A contact point for heavy earth cables on a generator set, used in two places:

- On the inside of a 5 mm steel end plate with a 13 mm hole. An M12 stud passes through two stacked lugs, the boss and the plate, and has a nut outside.
- On a 12 mm steel upright without a hole. One lug is held by an M12 x 20 screw.

Common to both:
- Lugs are 8 mm thick and 32 mm wide, with a 13 mm hole. A 3 mm spring washer lies under the screw's head.
- Both places are painted mild steel, but the lug needs bare metal for the set's whole life.
- Fault current up to 7 kA for a moment. Damp, salty air.
- 240 a year.

The contact face can't be painted, and bare mild steel would rust under the lug. So the boss is 304 stainless, which can stay bare and still be welded to the frame.

It is a plain disc of 40 mm, wider than the 32 mm lug, so the lug lies flat across its full width. The 15 mm height lifts that face clear of the weld and the paint's edge.

An M12 thread goes right through. On the upright, the 20 mm screw loses 11 mm to washer and lug and has 9 mm in the thread, so it can't touch the steel behind. On the end plate the stud screws through the same thread, and one part serves both places.

Drilling, tapping and parting from 40 mm bar takes one lathe set-up.

CAD program (CadQuery, mm):

```python
"""Earth boss."""

import cadquery as cq

EARTH_BOSS_D, EARTH_BOSS_H = 40, 15

result = cq.Workplane("XY").circle(EARTH_BOSS_D / 2).circle(12 / 2).extrude(EARTH_BOSS_H)
```
